This is the driven one of two gripping fingers on a small robot arm that picks up pieces of up to 20 g. It swings on an M3 screw from 8° past shut to 80° open and must turn the other finger equally the opposite way. That finger pivots 18 mm to the side and has module 2 teeth of 25° pressure angle on an 18 mm pitch circle. The drive comes from a toothed piece hung below, tied on by the pivot screw and a second M3 screw 9.5 mm ahead of it, and both screws are held in the finger. At stall it brings 0.175 N m, shared by both fingers. The tips should meet about 37 mm ahead of the pivots; 2,000 a year.

Gear and finger can be one flat piece, so nothing can slip between them. I laser-cut it from 3 mm acrylic.

The root has five teeth of a nine-tooth wheel, 40° apart. From 8° past shut to 80° open the mesh moves through 88° of the root, and five teeth cover that with some over. Behind them the outline drops to a hub of 5.5 mm radius.

The finger is 7.2 mm wide and steps inward near its end, so that the tips meet on the centre line over about 7 mm. Behind them the shut fingers leave a throat 10.8 mm wide for round things. Both inner edges have 0.7 mm serrations for grip.

At stall each tip presses with 0.175 / (2 x 0.037) = 2.4 N. At the rearmost serration 6.5 mm of width remains, and the stress is about 2.5 MPa. Both screw holes are 2.6 mm, for formed threads.

The model, in CadQuery:

```python
"""Right jaw."""

import math
import cadquery as cq


def polar(start, length, angle):
    """The point that lies a length from start, at an angle above x."""
    return (start[0] + length * math.cos(math.radians(angle)), start[1] + length * math.sin(math.radians(angle)))


T = 3  # extruded acrylic sheet, within 0.15
TIGHT_HOLE = 2.6  # an M3 screw forms its thread in it
PRESSURE_ANGLE, ADDENDUM, BACKLASH = 25, 0.88, 0.25  # stub teeth; the addendum in modules
JAW_MODULE, JAW_TEETH = 2, 9
JAW_Y = JAW_MODULE * JAW_TEETH / 2
JAW_KNEE, JAW_TIP, JAW_HALF, JAW_NOSE, JAW_HUB = 25, 37, 3.6, 1.5, 5.5
THROAT_PITCH, TIP_PITCH, SERRATION = 4, 2.4, 0.7
JAW_PIN = 9.5  # the screw that ties the right jaw to the sector


def tooth_wheel(module, teeth, at, hub):
    """Involute teeth at the angles given, on a root circle; beyond them the outline falls back to a hub of that radius."""
    pitch, step = module * teeth / 2, 360 / teeth
    base, tip, root = pitch * math.cos(math.radians(PRESSURE_ANGLE)), pitch + ADDENDUM * module, pitch - (ADDENDUM + 0.2) * module
    involute = lambda r: math.degrees(math.tan(math.acos(base / r)) - math.acos(base / r))
    half = lambda r: step / 4 - math.degrees(BACKLASH / 4 / pitch) + involute(pitch) - involute(max(r, base))
    radii = [base + (tip - base) * k**2 / 16 for k in range(5)]
    foot, spot = root + 0.3 * module, lambda r, angle: polar((0, 0), r, angle)
    first, last = at[0] - half(foot), at[-1] + half(foot)

    wheel = cq.Workplane("XY").moveTo(*spot(foot, first))
    for angle in at:
        rise = [spot(r, angle - half(r)) for r in radii]
        fall = [spot(r, angle + half(r)) for r in reversed(radii)]
        wheel = (
            wheel.lineTo(*rise[0])
            .threePointArc(rise[1], rise[2])
            .threePointArc(rise[3], rise[4])
            .threePointArc(spot(tip, angle), fall[0])
            .threePointArc(fall[1], fall[2])
            .threePointArc(fall[3], fall[4])
            .lineTo(*spot(foot, angle + half(foot)))
        )
        if angle != at[-1]:
            wheel = wheel.threePointArc(spot(root, angle + step / 2), spot(foot, angle + step - half(foot)))
    return (
        wheel.lineTo(*spot(hub, last))
        .threePointArc(spot(hub, (first + last) / 2 + 180), spot(hub, first))
        .close()
        .extrude(T)
    )


def jaw_blank(first_tooth):
    """A shut jaw along x, its serrated edge and its teeth toward +y."""
    teeth = tooth_wheel(JAW_MODULE, JAW_TEETH, [first_tooth + k * 360 / JAW_TEETH for k in range(5)], JAW_HUB)
    tip = [(JAW_TIP - k * TIP_PITCH / 2, JAW_Y - SERRATION * (k % 2)) for k in range(7)]
    throat = [(JAW_KNEE - k * THROAT_PITCH / 2, JAW_HALF - SERRATION * (k % 2)) for k in range(7)]
    root = polar((0, 0), JAW_Y * math.cos(math.radians(PRESSURE_ANGLE)), 90 - 1.5 * 360 / JAW_TEETH)
    return (
        cq.Workplane("XY")
        .polyline([(0, -JAW_HALF), (JAW_KNEE, -JAW_HALF), (JAW_TIP, JAW_Y - JAW_NOSE), *tip, *throat, root, polar((0, 0), JAW_HUB, first_tooth)])
        .close()
        .extrude(T)
        .union(teeth)
    )


holes = cq.Workplane("XY").pushPoints([(0, 0), (JAW_PIN, 0)]).circle(TIGHT_HOLE / 2).extrude(T)
jaw = jaw_blank(90 - 1.5 * 360 / JAW_TEETH).cut(holes)

result = jaw
```
